- Leads six cables and hoses from a machine's deck up to the cover behind its beam, in view of the operator.
- It stands upright between the deck and the cover's underside, 319.5 mm above.
- The deck has a cable window of 46 x 21 mm, which the duct must surround.
- Contents: two cables of 7 mm, one of 6, a 4 mm hose and two leads of 2.5.
- At the top, five of them leave as a 13 mm bundle. A tie, 3.6 wide and 1.2 thick, must anchor it to one narrow side, 10 mm below the end.
- Steel brackets of 2 mm are welded on at foot and head.
- No load but the cables' pull. 300 a year.

Nothing here needs forming: a standard rectangular tube of 50 x 25 x 2 mm has a bore of 46 x 21, the size of the deck's window, so no wall stands in the cables' way. I saw it to 319.5 mm.

S235 takes the brackets' welds, and at 2 mm the wall matches their thickness. The contents fill about 128 of the bore's 966 mm², so each lead can be threaded by itself.

The tie needs two holes in one 25 mm side, 10 mm from the top. They are 4.2 mm wide for the 3.6 mm tie and stand 14.2 mm apart, the bundle plus one thickness of tie, so the tie runs straight round it. A jig drills both. The ends stay square and plain, but they and both holes are deburred inside and out, or their edges would cut into the leads and the tie.

The part in FreeCAD (millimetres):

```python
"""Cable duct."""

import FreeCAD as App
import Part
from FreeCAD import Vector

RIGHT = Vector(1, 0, 0)


def pair(half, middle=0):
    return (middle - half, middle + half)


SHEET = 1.5
BASE_TOP = 184
DECK_Z = BASE_TOP - SHEET
BEAM_Z = 547
REAR_COVER_Z = (-45, 49)
DUCT_SIZE = (50, 25)
DUCT_WALL = 2
DUCT_R = 3
BUNDLE = 13
TIE_T = 1.2
TIE_HOLE = 4.2
DUCT_TIE = 10
DUCT_TOP = BEAM_Z + REAR_COVER_Z[0]


def rounded(size, r, length):
    """A bar along z, centred on the axis, with its long edges rounded."""
    bar = Part.makeBox(size[0], size[1], length, Vector(-size[0] / 2, -size[1] / 2, 0))
    upright = [e for e in bar.Edges if e.BoundBox.ZLength > length / 2]
    return bar.makeFillet(r, upright)


def box_tube(length, size, wall, r):
    inside = (size[0] - 2 * wall, size[1] - 2 * wall)
    return rounded(size, r, length).cut(rounded(inside, r - wall, length))


length = DUCT_TOP - DECK_Z
duct = box_tube(length, DUCT_SIZE, DUCT_WALL, DUCT_R)

# the drills run 1 mm past the wall on both sides
for y in pair((BUNDLE + TIE_T) / 2):
    start = Vector(-DUCT_SIZE[0] / 2 - 1, y, length - DUCT_TIE)
    duct = duct.cut(Part.makeCylinder(TIE_HOLE / 2, DUCT_WALL + 2, start, RIGHT))

result = duct
Part.show(result)
```
